We need the lower housing of a slide-in aircraft battery, two per aircraft, 300 a year. Datum: middle of the front lower edge, y to the rear.

Inside go a cell block 71.2 mm wide and 40.6 high, from y 28 to 168.3, of 0.89 kg, and an upright circuit board 68 mm wide at y 24. A bonded lid closes it from z 38 upwards.

The pack slides forward on a flat floor between rails 82.6 mm apart. Their lips leave 78.4 mm between them and stand from z 2.6 to 5.2; they hold the pack down with up to 20 N. The user aims by hand, often with gloves on. At the front the aircraft's plug, 24 mm wide and 9 high, reaches in to y 8.5, and the pack overtravels by 1.2 mm. It meets a socket of 20 x 10 x 6 mm that you must seat. The catch takes the pack's rear face. A foam buffer in front of the pack, squeezed to 3.5 mm, presses on its front face from z 5 to 12 and holds it against the catch. Fingers must also find a hold at the front.

Grooves, a recess and a stepped room in one thin box suit sintered PA12, which needs no mould for 300 a year.

The case is 82 x 172 x 38 mm. Most walls are 1.6 mm. Up to z 7.2 the sides are 4.5 mm thick, because the rail grooves cut 2.1 mm into them, which leaves 2.4 behind their mouths. The cell block keeps 0.9 mm at each side there.

The grooves leave 0.3 mm of play round the lips. Over the first 8 mm they open out, 2 mm deeper, 1.5 lower and 0.8 higher at the mouth, so a roughly aimed pack finds its rails.

The plug's recess is 9.7 mm deep, which is its reach plus the overtravel, and the socket sits behind it. The front wall is 3.2 mm thick; a finger recess of 72 x 13 mm takes 1.8 mm of that.

The model, in FreeCAD:

```python
"""Pack case."""

import FreeCAD as App
import Part
from FreeCAD import Vector

PACK_W = 82
PACK_L = 172
PACK_SPLIT = 38
PACK_WALL = 1.6
SLIDE_PLAY = 0.3
BUFFER_FITTED = 3.5
OVERTRAVEL = 1.2
RAIL_Z = (2.6, 5.2)
RAIL_LIP = 1.8
GROOVE_MOUTH = (2, 1.5, 0.8, 8)  # inward, down, up, length
DOCK_SIZE = (24, 12, 9)
PACK_SOCKET = (20, 10, 6)
PLUG_Y = DOCK_SIZE[1] - BUFFER_FITTED + OVERTRAVEL


def front_box(width, length, height, y=0, z=0):
    """Box centred on x, with its front at y and its bottom at z."""
    return Part.makeBox(width, length, height, Vector(-width / 2, y, z))


def rounded(box, radius, axis):
    """Box with its edges along axis rounded."""
    edges = [e for e in box.Edges if e.tangentAt(e.FirstParameter).cross(axis).Length < 1e-6]
    return box.makeFillet(radius, edges)


up_axis = Vector(0, 0, 1)
case = rounded(front_box(PACK_W, PACK_L, PACK_SPLIT), 4, up_axis)
for width, z in ((PACK_W - 9, PACK_WALL), (PACK_W - 2 * PACK_WALL, RAIL_Z[1] + 2)):
    cavity = front_box(width, PACK_L - 3.2 - PACK_WALL, PACK_SPLIT, 3.2, z)
    case = case.cut(rounded(cavity, 2.4, up_axis))

case = case.fuse(front_box(DOCK_SIZE[0] + 5, PLUG_Y + 4, DOCK_SIZE[2] + 3)).removeSplitter()
case = case.cut(front_box(DOCK_SIZE[0] + 1.6, PLUG_Y, DOCK_SIZE[2] + 1))
case = case.cut(front_box(PACK_SOCKET[0] + 0.2, 6, PACK_SOCKET[2] + 0.2, PLUG_Y, PACK_WALL))  # the socket's seat

deep, low, high = RAIL_LIP + SLIDE_PLAY, RAIL_Z[0] - SLIDE_PLAY, RAIL_Z[1] + SLIDE_PLAY
for x in (-PACK_W / 2, PACK_W / 2):
    sections = []
    for inward, down, up, y in ((*GROOVE_MOUTH[:3], 0), (0, 0, 0, GROOVE_MOUTH[3]), (0, 0, 0, PACK_L)):
        half = deep + inward
        sections.append(Part.makePolygon([
            Vector(x - half, y, low - down),
            Vector(x + half, y, low - down),
            Vector(x + half, y, high + up),
            Vector(x - half, y, high + up),
            Vector(x - half, y, low - down),
        ]))
    case = case.cut(Part.makeLoft(sections, True, True))

grip = front_box(PACK_W - 10, 1.8, 13, 0, 29 - 13 / 2)
case = case.cut(rounded(grip, 3, Vector(0, 1, 0)))  # finger grip

result = case.removeSplitter()
Part.show(result)
```
